Dust must be kept out of the joint between a servo motor's rear housing and its cover, which metal pads hold 1.0 mm apart. Measured from the shaft axis, the housing's opening is 98.6 mm in diameter, with bays out to 52 mm in the lobes, and the cover's edge lies 54.8 mm out at the sides and below, 54.2 mm above, and 51.9 mm between these lobes; M3.5 screws pass at radius 54 mm, at 55, 125, 210 and 330 degrees, and at each a pad 3.2 mm wide and 7 mm high reaches sideways from the screw's centre, toward the nearer side, and must touch bare metal. The cover is light, the housing is warm from a bearing at up to 125 °C, the joint is opened for service, and 8,000 pieces are needed a year.

A light cover on four small screws can't press a solid rubber sheet evenly over die-cast faces. I use soft closed-cell silicone foam, which stands the heat and recovers when the cover is taken off.

It is 1.5 mm thick, so the 1.0 mm gap squeezes it by a third. The shape is flat, and a steel-rule die cuts it in one stroke.

The outline follows the cover's edge and the 98.6 mm opening, which leaves a land of 2.6 mm between the lobes. Holes of 3.9 mm pass the screws. Beside each one a cut-out with at least 0.3 mm of play frees the metal pad, so that no foam gets caught under it. At the two upper screws the holes and cut-outs leave only about 1.5 mm of foam on metal towards the opening and its bays. That is the narrowest place, and the one to watch in a dust test.

The model, in FreeCAD:

```python
"""Cover gasket."""

import FreeCAD as App
import Part
from FreeCAD import Vector
from math import cos, hypot, radians, sin

LOBE_HALF = 35
TUB_R, TUB_HALF, TUB_SHOULDER, TUB_FOOT, TUB_CORNER = 53.3, 56.2, 25, 24.4, (1.5, 7.5)
PLATFORM_HALF = 36.2
ROOM_D = 98.6
GASKET_T = 1.5
STOP_W = 3.2
STOP_L = 7
STOP_PLAY = 0.3
COVER_INSET = 1.4
COVER_TOP = 54.2
COVER_SCREW_R = 54
COVER_HOLE = 3.9
COVER_SCREWS = [55, 125, 210, 330]


def polar(r, angle, z=0):
    return Vector(r * cos(radians(angle)), r * sin(radians(angle)), z)


def rounded(corners):
    """A plate with its outline through (x, y, corner radius) points."""
    points = [Vector(x, y, 0) for x, y, r in corners]
    plate = Part.Face(Part.makePolygon(points + points[:1])).extrude(Vector(0, 0, GASKET_T))
    for x, y, r in corners:
        if r:
            middle = Vector(x, y, GASKET_T / 2)
            plate = plate.makeFillet(r, [e for e in plate.Edges if e.CenterOfMass.distanceToPoint(middle) < 0.001])
    return plate


def both_sides(right):
    return right + [(-x, y, r) for x, y, r in reversed(right)]


def tub_plate(inset, top, corner=TUB_CORNER[1]):
    """The rear housing's round body with its four lobes."""
    half, tower, foot = TUB_HALF - inset, PLATFORM_HALF - 0.2 - inset, TUB_FOOT - inset
    lobes = [rounded(both_sides([(half, inset + 0.2 - LOBE_HALF, corner), (half, TUB_SHOULDER - 2 * inset, 2.5)])),
             rounded(both_sides([(tower, 0, 0), (tower, top, 2.2 - inset)])),
             rounded(both_sides([(foot, -half, 4.5 - inset), (foot, 0, 0)]))]
    plate = Part.makeCylinder(TUB_R - inset, GASKET_T).multiFuse(lobes).removeSplitter()
    # upright edges where the lobes leave the round body
    edges = [e for e in plate.Edges
             if abs(e.CenterOfMass.z - GASKET_T / 2) < 0.001
             and abs(hypot(e.CenterOfMass.x, e.CenterOfMass.y) - TUB_R + inset) < 0.001]
    return plate.makeFillet(1.5 + inset, edges)


def cover_stops():
    """A place at each cover screw, with x toward the nearer side."""
    screws = [polar(COVER_SCREW_R, a) for a in COVER_SCREWS]
    return [App.Placement(screw, App.Rotation(Vector(0, 0, 1), 0 if screw.x > 0 else 180)) for screw in screws]


gasket = tub_plate(COVER_INSET, COVER_TOP)
gasket = gasket.cut(Part.makeCylinder(ROOM_D / 2, GASKET_T + 2, Vector(0, 0, -1)))

x0, x1 = -STOP_PLAY, STOP_W + 1.4 - STOP_PLAY
y1 = STOP_L / 2 + STOP_PLAY
notch = rounded([(x0, -y1, 0.5), (x1, -y1, 0.5), (x1, y1, 0.5), (x0, y1, 0.5)])
for stop in cover_stops():
    gasket = gasket.cut(notch.transformed(stop.toMatrix()))

for a in COVER_SCREWS:
    gasket = gasket.cut(Part.makeCylinder(COVER_HOLE / 2, GASKET_T + 2, polar(COVER_SCREW_R, a, -1)))

result = gasket.removeSplitter()
Part.show(result)
```
